We need a lift-off hood for the motors on a robot's outer arm, 300 a year, in a dry hall. Origin: elbow axis; x 500 is the shaft; heights from the ledge round the arm's rim.

- The rim stands 10 mm above the ledge, rounded to radius 79.5 at the elbow and 68 at the shaft, with straight sides.
- M4 threads at x 62, y ±37, height 79; and at x 432, y ±25, height 64.
- Tallest contents: a cable clip to 109 at x 62, motors to 80, a rack guide to 78 at x 448.
- Moving or standing through the top on the centre line: a 37.5 mm cylinder at x 407, a 15 × 12 rack at 448, a 40 mm collar at 500, which comes down to about height 73. The 40 mm rubber buffer under the collar lands at height 58, on a 51 mm stop.
- On top: lamp (M22), switch (M16) and socket (M20) at x 132, 171, 204. A hose clamp on the right flank near x 24.

Motor heat must escape. Steel screens with 4 mm slits, glued in behind the vents, keep fingers off the belts. It should resist flame and a leaning hand.

One large shell with bosses, ribs and many openings suits injection moulding, in flame-retardant ABS. At 300 a year the mould is the main cost. It saves gluing in bosses and cutting vents on each cover.

The wall is 2.5 mm with 3° of draft. The top is level over the tall cable clip, then curves down toward the shaft. Ribs 7 mm high run under the crown and down the flanks against a leaning hand; those on the flanks dwindle upward to 3 to 5 mm where the flank leans in; two on the right flank back the hose clamp.

The skirt overlaps the arm's rim by 9 mm. The four screws sit in deep wells whose floors rest on the metal, so short M4 screws clamp only 2.5 mm of plastic and don't pull the crown down.

Fourteen vents a side, 18 mm wide, let the heat out. Vents and clamp holes lie in the flanks, so the mould needs two side slides. Round the shaft the top dips into a 58 mm well with a 50 mm hole, which lets the collar and its buffer come down.

CAD program (CadQuery, mm):

```python
"""Cover. Heights count from the robot's mounting face: the ledge round the arm's rim is at z = 477."""

from math import asin, cos, degrees, pi, radians, sin, sqrt, tan
import cadquery as cq

RIB_T, RIB_H, RIB_DRAFT = 1.3, 7, 0.55  # of the mouldings
SCREW_WELL, WELL_DRAFT = 9.5, 2  # their screws sit deep in hollow bosses


def polar(r, angle, x=0, y=0):
    return x + r * cos(radians(angle)), y + r * sin(radians(angle))


def pairs(xs, y):
    return [(x, side * y) for x in xs for side in (1, -1)]


OUTER_LENGTH = 500
RACK_X = 448
CYLINDER_X = 407
RACK_SLOT = (20, 22, 4.5)
HOUSING_TOP = 541
CHEEKS = ((427, 437), (459, 466))
CHEEK_MIDDLES = [sum(cheek) / 2 for cheek in CHEEKS]
STOP_TOP = 535
NOSE_SCREWS = pairs(CHEEK_MIDDLES[:1], 25)  # the cover's front bosses stand on the lift drive's housing, over its M4 threads
BRACKET_X = 62
BRACKET_TOP = 556
TAIL_SCREWS = pairs([BRACKET_X], 37)
COVER_TAIL_R, COVER_NOSE_R, COVER_WALL, COVER_DRAFT = 84, 73, 2.5, 3
COVER_RIM, BAND_TOP, BAND_STEP, COVER_TOP = 478, 490, 1.5, 593.5
CROWN_START, CROWN_R = 218, 1040
CREASE_TAIL, CREASE_NOSE, FLANK_TAIL, FLANK_NOSE = 566, 499, 42, 32  # heights of the crease; lean of the flank above it
CREASE_R, CROWN_EDGE_R = 16, 12
CROWN_RIBS, FLANK_RIBS, FLANK_RIB_T = (100, 154, 235, 280, 325, 370), (14, 34, 165, 200, 420, 465), 1  # the first two on the flank back the hose clamp
VENT_W, VENT_PITCH, VENT_R = 18, 21.5, 2.5
REAR_VENTS = [(69 + VENT_PITCH * k, 520, 556 - k) for k in range(4)]  # middle, sill, head
TAIL_VENTS = [(REAR_VENTS[0][0] - VENT_PITCH * k, *REAR_VENTS[0][1:]) for k in (5, 4)]  # the row goes on behind the hose clamp
FRONT_VENTS = [(234 + VENT_PITCH * k, 515, head) for k, head in enumerate((546, 545, 543, 541, 539, 536, 533, 529))]
WELL_D, WELL_Z = 58, 539  # the cover dips round the shaft
LAMP_X, SWITCH_X, USER_X = 132, 171, 204
CLAMP_X = 24
CLAMP_Z = 528
CLAMP_SCREWS = (-24, 24)
COVER_PORTS = [(LAMP_X, 22.5), (SWITCH_X, 16.5), (USER_X, 20.5), (CYLINDER_X, 42), (OUTER_LENGTH, 50)]
COVER_HOLE = 5
COVER_SEATS = [(TAIL_SCREWS, BRACKET_TOP), (NOSE_SCREWS, HOUSING_TOP)]


def turned(profile, x=0, y=0):
    """Revolves a profile of (radius, z) about the vertical through x and y."""
    return cq.Workplane("XZ", origin=(x, y, 0)).polyline(profile).close().revolve(360, (0, 0, 0), (0, 1, 0))


def disc(d, z0, z1, at):
    return cq.Workplane(origin=(0, 0, z0)).pushPoints(at).circle(d / 2).extrude(z1 - z0)


def stadium(r0, r1, length, z):
    """Two circles, at x = 0 and x = length, and their tangents."""
    angle = 90 - degrees(asin((r0 - r1) / length))
    a, b, c, d = polar(r0, angle), polar(r0, -angle), polar(r1, -angle, length), polar(r1, angle, length)
    return (
        cq.Workplane(origin=(0, 0, z))
        .moveTo(*a)
        .threePointArc((-r0, 0), b)
        .lineTo(*c)
        .threePointArc((length + r1, 0), d)
        .close()
    )


def ribs(spans, height, t=RIB_T):
    """Ribs across the room under a moulding; each runs at x from y0 to y1, and hangs down to z."""
    grow = 2 * height * tan(radians(RIB_DRAFT))
    tools = cq.Workplane()
    for x, y0, y1, z in spans:
        length = abs(y1 - y0)
        tools.add(
            cq.Workplane(origin=(x, (y0 + y1) / 2, z))
            .rect(t, length)
            .workplane(offset=height)
            .rect(t + grow, length + grow)
            .loft()
        )
    return tools


def screw_wells(places, floor, top, wall):
    """Wells to sink into a moulding; with wall, their bosses in the room under it."""
    r, z = SCREW_WELL / 2 + wall, floor - wall
    size, draft = 0.4 + wall / 3, radians(WELL_DRAFT)
    profile = [
        (0, z),
        (r - size, z),
        (r + size * sin(draft), z + size * cos(draft)),
        (r + (top - z) * tan(draft), top),
        (0, top),
    ]
    wells = cq.Workplane()
    for x, y in places:
        wells.add(turned(profile, x, y))
    return wells


def creases(shape):
    """The edges at which two faces meet at an angle."""
    found = []
    for edge in shape.Edges():
        faces, middle = edge.ancestors(shape, "Face").Faces(), edge.positionAt(0.5)
        if faces[0].normalAt(middle).getAngle(faces[-1].normalAt(middle)) > radians(20):
            found.append(edge)
    return found


def fillet_creases(body, r, chosen):
    """Rounds the creases whose middles are chosen."""
    edges = [e for e in creases(body.val()) if chosen(e.positionAt(0.5))]
    return body.newObject(edges).fillet(r).clean()


def crown(x):
    return COVER_TOP - CROWN_R + sqrt(CROWN_R**2 - max(x - CROWN_START, 0) ** 2)


def crease(x):
    """The line at which the cover's side leans in: level at the tail, then curving ever more steeply down to the nose."""
    return CREASE_TAIL - (CREASE_TAIL - CREASE_NOSE) * (max(x, 0) / (OUTER_LENGTH + COVER_NOSE_R)) ** 2.3


def flank_ring(rise, wall, z=None):
    """A closed line round the cover's leaning flank: rise is 0 at the crease and 1 a little above the crown."""
    r0, r1 = COVER_TAIL_R - BAND_STEP, COVER_NOSE_R - BAND_STEP
    turn = pi / 2 - asin((r0 - r1) / OUTER_LENGTH)
    tail, flat, nose = r0 * (pi - turn), OUTER_LENGTH * sin(turn), r1 * turn
    half, points = tail + flat + nose, []
    for k in range(64):
        # evenly spaced round the plan, from the tail by the right side to the nose and back
        side = -1 if k <= 32 else 1
        s = half * min(k, 64 - k) / 32
        if s < tail:
            middle, r, angle = 0, r0, pi - s / r0
        elif s < tail + flat:
            t = (s - tail) / flat
            middle, r, angle = OUTER_LENGTH * t, r0 + (r1 - r0) * t, turn
        else:
            middle, r, angle = OUTER_LENGTH, r1, turn - (s - tail - flat) / r1
        x = middle + r * cos(angle)
        lean = radians(FLANK_TAIL + (FLANK_NOSE - FLANK_TAIL) * x / OUTER_LENGTH)
        up = rise * (crown(x) + 6 - crease(x))
        inset = (crease(x) - BAND_TOP) * tan(radians(COVER_DRAFT)) + up * tan(lean) + wall / cos(lean)
        points.append(cq.Vector(x - inset * cos(angle), side * (r - inset) * sin(angle), z or crease(x) + up))
    return cq.Wire.assembleEdges([cq.Edge.makeSpline(points, periodic=True, parameters=list(range(65)))])


def cover_body(wall=0):
    """The cover as a solid; with wall, the room under it."""
    def plan(z, inset):
        return stadium(COVER_TAIL_R - wall - inset, COVER_NOSE_R - wall - inset, OUTER_LENGTH, z)

    top, end, draft = COVER_TOP - wall, 600, tan(radians(COVER_DRAFT))
    body = plan(COVER_RIM, BAND_STEP - (BAND_TOP - COVER_RIM) * draft).extrude(140, taper=COVER_DRAFT)
    flank = [
        flank_ring(-0.3, wall, COVER_RIM - 10),
        flank_ring(-0.3, wall),
        flank_ring(1.3, wall),
        flank_ring(1.3, wall, COVER_TOP + 40),
    ]
    body = body.intersect(cq.Workplane(obj=cq.Solid.makeLoft(flank, True)))
    arc = [polar(CROWN_R - wall, angle, CROWN_START, COVER_TOP - CROWN_R) for angle in (79, 68)]
    body = body.intersect(
        cq.Workplane("XZ", origin=(0, 100, 0))
        .moveTo(CROWN_START, top)
        .threePointArc(*arc)
        .lineTo(end, COVER_RIM - 5)
        .lineTo(-100, COVER_RIM - 5)
        .lineTo(-100, top)
        .close()
        .extrude(200)
    )
    body = fillet_creases(body, CREASE_R - wall, lambda p: abs(p.z - crease(p.x)) < 6)
    body = fillet_creases(body, CROWN_EDGE_R - wall, lambda p: p.z > BAND_TOP)

    band = [plan(COVER_RIM, -0.3), plan(BAND_TOP - wall / 3, 0.3), plan(BAND_TOP + 3 - wall / 3, 2.6)]
    body = body.union(cq.Workplane(obj=cq.Solid.makeLoft([section.val() for section in band], True)))

    floor, r = WELL_Z - wall, WELL_D / 2 + wall
    body = body.cut(turned([(0, floor), (r, floor), (r + (top - floor) * draft, top), (0, top)], OUTER_LENGTH))
    body = fillet_creases(body, COVER_WALL + 1 - wall, lambda p: p.z > floor + 0.1)
    for places, z in COVER_SEATS:
        body = body.cut(screw_wells(places, z + COVER_WALL, top, wall))
    return fillet_creases(body, COVER_WALL + 1 - wall, lambda p: p.z > BRACKET_TOP + 2 * COVER_WALL)


def cover_room():
    """Ribs cross under the crown, and run down the flanks to just over the arm's rim."""
    crowns = [(x, -COVER_TAIL_R, COVER_TAIL_R, crown(x) - COVER_WALL - RIB_H) for x in CROWN_RIBS]
    flanks = [(x, cover_side(side, x).origin.y, side) for x, side in pairs(FLANK_RIBS, 1)]
    flanks = [(x, y - side * (COVER_WALL + RIB_H), y, BAND_TOP) for x, y, side in flanks]
    return (
        cover_body(COVER_WALL)
        .cut(ribs(crowns, RIB_H + 1))
        .cut(ribs(flanks, COVER_TOP - BAND_TOP, FLANK_RIB_T))
    )


def cover_side(side, x=0, z=BAND_TOP):
    """The outer face of the cover's flat side (-1 right, 1 left) at x and z: x forward, y up, z toward the right."""
    taper, draft = asin((COVER_TAIL_R - COVER_NOSE_R) / OUTER_LENGTH), radians(COVER_DRAFT)
    y = (COVER_TAIL_R - BAND_STEP - (z - BAND_TOP) * tan(draft) - x * sin(taper)) / cos(taper)
    outward = cq.Vector(sin(taper) * cos(draft), side * cos(taper) * cos(draft), sin(draft))
    return cq.Plane(origin=(x, side * y, z), xDir=(cos(taper), -side * sin(taper), 0), normal=outward * -side)


CLAMP_AT = cover_side(-1, CLAMP_X, CLAMP_Z)
CLAMP_HOLES = [CLAMP_AT.toWorldCoords((0, y)) for y in CLAMP_SCREWS]


def vent_windows():
    windows = cq.Workplane()
    for x, sill, head in TAIL_VENTS + REAR_VENTS + FRONT_VENTS:
        windows.add(
            cq.Workplane(origin=(x, 0, (sill + head) / 2))
            .box(VENT_W, 200, head - sill)
            .edges("|Y")
            .fillet(VENT_R)
        )
    return windows


def clamp_windows():
    return cq.Workplane("XZ").pushPoints([(p.x, p.z) for p in CLAMP_HOLES]).circle(COVER_HOLE / 2).extrude(100)


cover = cover_body().cut(cover_room()).cut(vent_windows()).cut(clamp_windows())
for x, d in COVER_PORTS:
    cover = cover.cut(disc(d, STOP_TOP - 5, COVER_TOP + 1, [(x, 0)]))
cover = cover.cut(
    cq.Workplane(origin=(RACK_X, 0, STOP_TOP))
    .rect(*RACK_SLOT[:2])
    .extrude(COVER_TOP - STOP_TOP)
    .edges("|Z")
    .fillet(RACK_SLOT[2])
)
for places, z in COVER_SEATS:
    cover = cover.cut(disc(COVER_HOLE, z, z + COVER_WALL, places))

result = cover
```
